A butterfly valve for water needs a replaceable seat that also seals against the pipe flanges, since no gaskets will be fitted. Take the bore centre as datum, with the line along y and the stems along z.

The iron body has a rib 94 mm in bore and 32 mm wide, with a middle groove 98 mm across and 8 mm wide. Either side of the rib is a recess 124 mm across, out to the body's faces at y ±23, where the pipe flanges clamp.

The disc is a sphere of 39.4 mm radius at its edge. Its hubs end in flats at z ±38.5, about 16.7 mm across. Stems of 13.97 mm pass through at top and bottom and turn 90 degrees. Pressure is 16 bar from either side, at -20 to 80 °C. We need 3,000 a year.

Seat, gasket and stem seal can be one piece of EPDM, which suits water. It is compression moulded: two halves form faces and bore, and two slides form the outer channel and the stem holes.

The middle 12 mm of the bore is 77.8 mm across, so the disc squeezes it 0.5 mm a side. From there it opens to 82 mm at the faces. Flats at z ±38 press 0.5 mm on the hub ends, and 13.4 mm holes grip the stems.

The outside fits the rib, and a tongue in the groove keeps the seat from being dragged sideways. Each face has a rounded bead that stands 1 mm beyond the body and seals on the pipe flange. The rubber this displaces needs somewhere to go, so behind each rim the outside tapers in by 1.6 mm.

The model, in FreeCAD:

```python
"""Liner."""

import FreeCAD as App
import Part
from FreeCAD import Vector

FACE_TO_FACE = 46  # EN 558 series 20
SEAT_D, RIB_W, KEY_D, KEY_W = 94, 32, 98, 8  # the rib and groove that hold the liner
LINER_D, BEAD_R = 123.4, 49
LINER_W, BEAD_H = 46.2, 0.9  # the pipe flanges squeeze it to the body's width
LINER_RELIEF = 1.6  # room behind the rim for the rubber that they displace
WAY_D, WAY_W, MOUTH_D, FLAT_Z = 77.8, 12, 82, 38
LINER_HOLE = 13.4  # grips the stem

face, rim, rib = LINER_W / 2, FACE_TO_FACE / 2, RIB_W / 2
points = [Vector(x, y, 0) for x, y in [
    (LINER_D / 2, rim), (LINER_D / 2, rim - 1), (LINER_D / 2 - LINER_RELIEF, rib), (SEAT_D / 2, rib),
    (SEAT_D / 2, KEY_W / 2), (KEY_D / 2, KEY_W / 2), (KEY_D / 2, 0),
    (WAY_D / 2, 0), (WAY_D / 2, WAY_W / 2), (MOUTH_D / 2, face), (BEAD_R, face),
]]
bead = Part.Arc(points[-1], Vector(BEAD_R + 6, face + BEAD_H, 0), points[0])  # seals on the pipe flange
profile = Part.Wire(Part.makePolygon(points).Edges + [bead.toShape()])
half = Part.Face(profile).revolve(Vector(0, 0, 0), Vector(0, 1, 0), 360)
liner = half.fuse(half.mirror(Vector(0, 0, 0), Vector(0, 1, 0))).removeSplitter()

# flats that seal on the hubs
flats = Part.makeCylinder(MOUTH_D / 2 + 2, LINER_W, Vector(0, -face, 0), Vector(0, 1, 0)).cut(
    Part.makeBox(LINER_D, LINER_W, 2 * FLAT_Z, Vector(-LINER_D / 2, -face, -FLAT_Z))
)
stem_hole = Part.makeCylinder(LINER_HOLE / 2, 2 * LINER_D, Vector(0, 0, -LINER_D))

result = liner.fuse(flats).removeSplitter().cut(stem_hole).removeSplitter()
Part.show(result)
```
